The control panel of a tabletop trainer has a row of eleven lamps that show level and mode. They sit on a board well below the dark top, so their light must be brought up to it.

Datum: upper face of the housing's deck, at the middle of the row.
- Lamps: eleven in a straight row at 5 mm pitch, under 1 mm high, on a board whose face is 7.0 mm below the datum.
- Each lamp has its own square well through the deck, 3.3 mm wide at its narrowest. The wells end 0.9 mm above the board.
- The dark top's underside is 2.0 mm above the datum, and is glued on afterwards.
- On the deck there is free room from 11 mm in front of the row to 14 mm behind it.
- Each lamp must read as a separate spot, also for a user who looks from the side.
- Assembly should handle one piece, not eleven.

Eleven loose pipes would be slow to fit, so they form one comb in clear polycarbonate.

Each pipe is 3 mm square at the deck, which leaves almost 0.2 mm a side in its well. It runs from 1.3 mm above the board, just inside the well's end, to 1.95 mm above the deck. That is 0.05 mm under the dark top, which is 2 mm thick, so the spot glows close below the surface. The pipes' tops are spark-eroded in the mould; the frosted faces scatter the light to the side. All other steel is polished.

A spine, 55 mm long and 2.5 mm wide, lies on the deck 5 mm in front of the row. Bridges of only 1.2 x 1.2 mm tie the pipes to it, so little light leaks from one to the next. The spine is as high as the pipes, and the top shuts the comb in without screws or glue.

The mould parts at the deck's level, under the spine, and the pipes taper by one degree both ways from there.

The part in CadQuery (millimetres):

```python
"""Light guide. A comb of clear pipes, which the dark top (LENS in the names below) shuts in. Their tops are frosted, so they glow right under the dark top and are seen from the side."""

import cadquery as cq

DRAFT = 1
GLUE_GAP = 0.05
SHELL_TOP = 50
LENS_TOP = 54
LENS_T = 2
BOARD_T = 1.6
TOUCH_Z = 41.4
LAMPS = 11
LAMP_PITCH = 5
PIPE_W = 3
PIPE_GAP = 1.3
SPINE_Y, SPINE_W, BRIDGE = -5, 2.5, 1.2  # thin bridges tie the pipes to a spine on the deck
TOUCH_TOP = TOUCH_Z + BOARD_T
CEILING = LENS_TOP - LENS_T

top = CEILING - SHELL_TOP - GLUE_GAP
pipes_up = (
    cq.Workplane("XY")
    .rarray(LAMP_PITCH, 1, LAMPS, 1)
    .rect(PIPE_W, PIPE_W)
    .extrude(top, taper=DRAFT)
)
pipes_down = (
    cq.Workplane("YX")
    .rarray(1, LAMP_PITCH, 1, LAMPS)
    .rect(PIPE_W, PIPE_W)
    .extrude(SHELL_TOP - TOUCH_TOP - PIPE_GAP, taper=DRAFT)
)
bridges = (
    cq.Workplane("XY")
    .center(0, SPINE_Y / 2)
    .rarray(LAMP_PITCH, 1, LAMPS, 1)
    .rect(BRIDGE, -SPINE_Y)
    .extrude(BRIDGE, taper=DRAFT)
)
spine = (
    cq.Workplane("XY")
    .center(0, SPINE_Y)
    .rect(LAMPS * LAMP_PITCH, SPINE_W)
    .extrude(top, taper=DRAFT)
)

result = pipes_up.union(pipes_down).union(bridges).union(spine)
```
